- Ties the waist and both hips of a 26 kg walking robot together; 100 a year.
- Datum: centre line, at the face on which the waist drive stands; x forward, y left.
- Waist drive: 68 mm across, 25 mm rear journal; on a 60 mm circle, M3 threads at 30°, 80°, 160° and opposite, counted from x toward y, and a 2.5 mm dowel at 18°. A plate beside it needs M5 at x 17, y ±40.
- Hip drives: 80 mm across, 62 mm long. Output faces are centred at y ±75, 69 mm down; their axes point outward and 20° down.
- Hip mounts seat 10 mm behind those faces. From each axis: M4 at (±44.5, ±6.5) and (±9, 45 up), 2.5 mm dowels at (±44.5, 0).
- Sensor on the front: M3 at y ±11.5, 59 mm down.
- Covers: front y ±9, 37 down; rear y ±18, 66 down, and y ±52, 61 down.
- A 4.5 mm cable, plug on, passes down behind the drive on each side.
- Peak 70 Nm at either hip.

Two canted faces and a level one have to agree, and the legs' alignment hangs on them. One block milled from 7075-T6 settles that better than bolted plates; the canted holes are drilled in a jig.

The block is a saddle over both hip drives. Its front and rear webs are 9 mm thick and stand 81 mm apart, so the 80 mm drives pass with 0.5 mm a side. The deck above is 9.5 mm thick under the waist drive, whose screws come up from below.

Each end has three fingers for the hip mount: one on each web and one on top. They keep their full height for 8 mm along the screws. At 70 Nm the two dowels, 89 mm apart, take 790 N each if the screws slip, about 160 MPa in shear.

The cable ways are 14 mm slots, open to the rear, so a cable is laid in with its plug on.

The model, in CadQuery:

```python
"""Pelvis block. A saddle over both pitch drives; three fingers at each end take the hip mounts.

Z is measured from the floor: the brief's datum, the face under the waist drive, lies at z = 721.
"""

import math
import cadquery as cq

HIP_Y, HIP_Z, HIP_CANT = 75, 652, 20  # middle of the pitch drive's output face; its axis points out and down
DECK_Z = 721  # top of the pelvis block
LARGE_D = 80
MEDIUM_D, MEDIUM_STUB = 68, 25
SLIP = 0.04
SEAT = 0.006
DOWEL_D = 2.5
DOWEL_L = 8
REAR_DOWEL = 12
REAR_ANGLES = (0, 50, 130, 180, 230, 310)
BOARD_CIRCLE = 31
PITCH = {4: 0.7, 5: 0.8}
M3, M3_CLEAR, M3_RECESS = 3, 3.4, 6


def polar(radius, degrees):
    return radius * math.cos(math.radians(degrees)), radius * math.sin(math.radians(degrees))


def spun(profile):
    """A profile of (radius, z) turned about Z."""
    return cq.Workplane("XZ").polyline(profile).close().revolve(360, (0, 0), (0, 1))


def drill(plane, points, d, depth):
    """Round holes that run from the workplane along its normal."""
    return plane.pushPoints(points).circle(d / 2).extrude(depth)


def tapped(plane, points, size, reach):
    """Blind tapped holes for screws of that reach, with the drilled run-out, which ends in the drill's point."""
    pitch = PITCH[size]
    depth = reach + 1.5 * pitch
    core, floor = (size - pitch) / 2, depth + 1.6 * pitch
    tip = floor + core * math.tan(math.radians(20))
    hole = spun([(0, 0), (size / 2, 0), (size / 2, -depth), (core, -depth), (core, -floor), (0, -tip)]).val()
    return plane.pushPoints(points).eachpoint(lambda loc: hole.moved(loc), True)


# The left pitch drive's output face: X forward, Z along the canted axis.
OUT, DOWN = polar(1, HIP_CANT)
HIP = cq.Plane(origin=(0, HIP_Y, HIP_Z), xDir=(1, 0, 0), normal=(0, OUT, -DOWN))

WEB, DECK_UNDER, EAR_END, EAR_LAND = (40.5, 49.5), 711.5, -10, 8  # EAR_LAND: the fingers keep their height along the hip mounts' screws
WEB_T = WEB[1] - WEB[0]
DECK_T = DECK_Z - DECK_UNDER
EARS = [(x, y) for x in (-44.5, 44.5) for y in (-6.5, 6.5)] + [(x, -45) for x in (-9, 9)]  # on the left hip's face
EAR_DOWELS = [(-44.5, 0), (44.5, 0)]  # they locate a hip mount on the pelvis
WAIST_SOCKET = 120
WAIST_PLATE_SCREWS = [(17, 40), (17, -40)]
PELVIS_FRONT_SCREWS = [(y, 684) for y in (-9, 9)]
PELVIS_BACK_SCREWS = [(y, 655) for y in (-18, 18)]
IMU_Z = 662
IMU_SCREWS = [(y, IMU_Z) for y in (-11.5, 11.5)]


def on_hip(down, out):
    """(y, z) of a point given on the left hip's face."""
    p = HIP.toWorldCoords((0, down, out))
    return p.y, p.z


COWL_Y, COWL_Z = on_hip(0, -24)
COWL_SCREWS = [(-COWL_Y, COWL_Z), (COWL_Y, COWL_Z)]

# The saddle
under = -LARGE_D / 2 - 0.5
half = [
    on_hip(12, EAR_END),
    on_hip(-12, EAR_END),
    on_hip(-12, EAR_END - EAR_LAND),
    on_hip(10, -64),
    on_hip(under, -64),
    on_hip(under, EAR_END),
    on_hip(-50, EAR_END),
    (46, DECK_Z),
]
block = (
    cq.Workplane("YZ", origin=(-WEB[1], 0, 0))
    .polyline(half + [(-y, z) for y, z in reversed(half)])
    .close()
    .extrude(2 * WEB[1])
    .edges("|X")
    .filter(lambda e: abs(e.Center().y) < 30)
    .fillet(5.5)
)

# The space between the webs, and the pocket under the deck
block = block.cut(cq.Workplane("XY", origin=(0, 0, 600)).rect(2 * WEB[0], 200).extrude(90))
pocket = cq.Workplane("XY", origin=(0, 0, 690)).rect(69, 80).extrude(DECK_UNDER - 690).edges("|Z").fillet(8.5)
block = block.cut(pocket)

# The deck's waisted sides, and the fingers' flanks below them
plan = [(60, 90), (16, 90), (16, 66), (44, 26)]
side = (
    cq.Workplane("XY", origin=(0, 0, 708))
    .polyline(plan + [(x, -y) for x, y in reversed(plan)])
    .close()
    .extrude(DECK_Z - 708)
    .edges("|Z")
    .filter(lambda e: abs(e.Center().y) < 70)
    .fillet(12)
)
block = block.cut(side).cut(side.mirror("YZ"))
flank = (
    cq.Workplane("XY", origin=(0, 0, 686))
    .polyline([(60, 90), (16, 90), (16, 66), (37, 36), (60, 36)])
    .close()
    .extrude(708 - 686)
    .edges(cq.selectors.NearestToPointSelector((16, 66, 697)))
    .fillet(12)
)
block = block.cut(flank.mirror("YZ", union=True).mirror("XZ", union=True))

# The leg cables' ways: open to the rear, so that the cable is laid in with its plug
(x0, y0), (x1, y1) = (-26, 41.5), (-50, 50)
cable_way = (
    cq.Workplane("XY", origin=((x0 + x1) / 2, (y0 + y1) / 2, 690))
    .slot2D(math.hypot(x1 - x0, y1 - y0) + 14, 14, math.degrees(math.atan2(y1 - y0, x1 - x0)))
    .extrude(DECK_Z - 690)
)
block = block.cut(cable_way).cut(cable_way.mirror("XZ"))

# The hip mounts' screws and dowels
ear_face = cq.Workplane(HIP).workplane(offset=EAR_END)
ear_screws = tapped(ear_face, EARS, 4, 8)
ear_dowels = drill(ear_face, EAR_DOWELS, DOWEL_D, -(DOWEL_L / 2 + 0.6))
for holes in (ear_screws, ear_dowels):
    block = block.cut(holes).cut(holes.rotate((0, 0, 0), (0, 0, 1), 180))

# The waist drive's rear mount: the pilot bore for its rear journal, a relief for its shoulder and the tips of its board's screws, and the holes for screws and dowel
relief, pilot, lead = (BOARD_CIRCLE + 3) / 2, (MEDIUM_STUB + SEAT + SLIP) / 2, 0.5
rear_bore = spun(
    [
        (0, DECK_Z),
        (relief, DECK_Z),
        (relief, DECK_Z - 1.5),
        (pilot + lead, DECK_Z - 1.5),
        (pilot, DECK_Z - 1.5 - lead),
        (pilot, DECK_UNDER),
        (0, DECK_UNDER),
    ]
)
rear_radius = (MEDIUM_D - 8) / 2
rear_screws = [polar(rear_radius, WAIST_SOCKET - 90 - a) for a in REAR_ANGLES]
rear_dowel = polar(rear_radius, WAIST_SOCKET - 90 - REAR_DOWEL)
deck_under = cq.Workplane("XY", origin=(0, 0, DECK_UNDER))
block = (
    block.cut(rear_bore)
    .cut(drill(deck_under, rear_screws, M3_CLEAR, DECK_T))
    .cut(drill(deck_under, rear_screws, M3_RECESS, DECK_T - 6))
    .cut(drill(deck_under, [rear_dowel], DOWEL_D + 0.1, DECK_T))
)
block = block.cut(tapped(cq.Workplane("XY", origin=(0, 0, DECK_Z)), WAIST_PLATE_SCREWS, 5, 6))

# The holes through the front and back webs
front = cq.Workplane("YZ", origin=(WEB[0], 0, 0))
back = cq.Workplane("YZ", origin=(-WEB[1], 0, 0))
block = (
    block.cut(drill(front, PELVIS_FRONT_SCREWS, M3_CLEAR, WEB_T))
    .cut(drill(back, PELVIS_FRONT_SCREWS, 8, WEB_T))  # for the driver
    .cut(drill(back, PELVIS_BACK_SCREWS + COWL_SCREWS, M3, WEB_T))
    .cut(drill(front, IMU_SCREWS, M3, WEB_T))
)

result = block
```
